A twin sack gripper hangs from two aluminium rails. We need the piece between those rails and the robot's tool flange.

Datum: the flange's axis, on its lower face.
- Flange: six M8 threads on an 80 mm circle from 30 degrees, an 8 mm pin hole at (40, 0) and a 50 mm centring bore 6 mm deep. A loose centring ring, 50 mm across, 36 mm inside and 12 mm long, joins the two pieces.
- Rails: 30 mm square, parallel to x, centred at y = ±65, with M6 slot nuts in their upper slots.
- A 5 mm setting pin must pass at (-51.5, 0).
- Load: 95 kg, doubled for acceleration, 1.9 kN.
- The gripper must return to the same place after removal.
- Keep it light; it rides at the arm's end.
- 150 a year.

The piece is a flat bridge: 6061-T6 plate, laser-cut to 290 x 160 mm, then milled on the flange side.

Its 12.7 mm thickness comes from the locating features. The centring ring needs a recess 6.5 mm deep, and the 8 mm pin is pressed in 9 mm. Strength needs far less: half of 1.9 kN acts 33 mm outside the windows' edges, where 178 mm of width is left, about 7 MPa.

Ring and pin together bring the gripper back to the same place and angle. Six 9 mm holes take the M8 screws from below.

Eight M6 screws, at x = ±45 and ±125, spread the hold along both rails. Two windows, 56 x 64 mm, take out metal between the rails. A 6.6 mm hole lets the setting pin through.

The part in build123d (millimetres):

```python
"""Adapter plate. Its underside, on the rails, is z = 0; the flange's lower face lies on z = 12.7."""

import math
from build123d import *

CLEAR = {3: 3.4, 4: 4.5, 5: 5.5, 6: 6.6, 8: 9, 10: 11, 12: 13.5, 16: 17.5}
LEAD_IN = 0.8
SLIP = 0.03
TIGHT = 0.02
TOOL_ZERO_AT = (-51.5, 0)
FLANGE_PCD = 80
FLANGE_BORE = 50
FLANGE_PIN_D = 8
FLANGE_TAPS = [30 + 60 * k for k in range(6)]
ADAPTER, ADAPTER_SCREW_X = (290, 160, 12.7), (-125, -45, 45, 125)
BEAM_Y = 65


def sin(a):
    return math.sin(math.radians(a))


def cos(a):
    return math.cos(math.radians(a))


def circle_of(pcd, angles, at=(0, 0)):
    """Places on a screw circle; a number gives so many, evenly spaced and astride the axes."""
    angles = [(k + 0.5) * 360 / angles for k in range(angles)] if isinstance(angles, int) else angles
    return [(at[0] + pcd / 2 * cos(a), at[1] + pcd / 2 * sin(a)) for a in angles]


def rounded(points):
    """A face from corners (x, y) or (x, y, radius)."""
    edges, ends = [], []
    for k, corner in enumerate(points):
        at, r = Vector(*corner[:2]), corner[2] if len(corner) > 2 else 0
        back, on = ((Vector(*points[j][:2]) - at).normalized() for j in (k - 1, (k + 1) % len(points)))
        half = back.get_angle(on) / 2
        ends.append((at + back * r * cos(half) / sin(half), at + on * r * cos(half) / sin(half)))
        edges.append(Edge.make_three_point_arc(ends[k][0], at + (back + on).normalized() * (r / sin(half) - r), ends[k][1]) if r else None)
    path = []
    for k, arc in enumerate(edges):
        path += [arc] * bool(arc) + [Edge.make_line(ends[k][1], ends[(k + 1) % len(ends)][0])]
    face = Face(Wire(path))
    return face if face.normal_at().Z > 0 else -face


def oblong(length, width, r, at=(0, 0)):
    return rounded([(at[0] + i * length / 2, at[1] + j * width / 2, r) for i, j in ((-1, -1), (1, -1), (1, 1), (-1, 1))])


def rod(d, start, end, at=(0, 0), plane=Plane.XY):
    return Solid.make_cylinder(d / 2, abs(end - start), plane.shift_origin(plane.from_local_coords((*at, 0))).offset(min(start, end)))


def spun(profile, at=(0, 0), plane=Plane.XY):
    """A body of revolution from corners (r, z) or (r, z, radius)."""
    return Solid.revolve(Plane.XZ * rounded(profile), 360, Axis.Z).moved(plane.location * Pos(*at))


def bore(steps, face, at=(0, 0), plane=Plane.XY, lead=LEAD_IN):
    """A stepped bore from a face: steps (d, height of its floor), with a lead-in at the mouth."""
    way, r = math.copysign(1, steps[0][1] - face), steps[0][0] / 2
    profile, top = [(0, face), (r + lead, face)], face + way * lead
    for d, floor in steps:
        profile += [(d / 2, top), (d / 2, floor)]
        top = floor
    return spun(profile + [(0, top)], at, plane)


SUB = Mode.SUBTRACT


def plate(outline, thickness, round_holes=(), windows=()):
    """A flat cut piece: its outline, holes (d, places) and windows."""
    with BuildPart() as flat:
        with BuildSketch():
            add(outline)
            for d, places in round_holes:
                with Locations(*places):
                    Circle(d / 2, mode=SUB)
            for window in windows:
                add(window, mode=SUB)
        extrude(amount=thickness)
    return flat.part


CENTRING_RING = (36, FLANGE_BORE - SLIP, 12)
ADAPTER_SCREWS = [(x, y) for x in ADAPTER_SCREW_X for y in (-BEAM_Y, BEAM_Y)]
ADAPTER_WINDOWS = [oblong(56, 64, 10, (x, 0)) for x in (-100, 100)]
RING_DEPTH, DOWEL_DEPTH = 6.5, 9

with BuildPart() as adapter:
    add(plate(oblong(*ADAPTER[:2], 8), ADAPTER[2], [(CLEAR[8], circle_of(FLANGE_PCD, FLANGE_TAPS)), (CLEAR[6], [*ADAPTER_SCREWS, TOOL_ZERO_AT]), (CENTRING_RING[0], [(0, 0)])], ADAPTER_WINDOWS))
    add(rod(FLANGE_PIN_D - TIGHT, ADAPTER[2] - DOWEL_DEPTH, ADAPTER[2], (FLANGE_PCD / 2, 0)), mode=SUB)
    add(rod(FLANGE_PIN_D - 0.3, ADAPTER[2] - DOWEL_DEPTH - 1, ADAPTER[2], (FLANGE_PCD / 2, 0)), mode=SUB)
    add(bore([(FLANGE_BORE, ADAPTER[2] - RING_DEPTH)], ADAPTER[2]), mode=SUB)

result = adapter.part
```
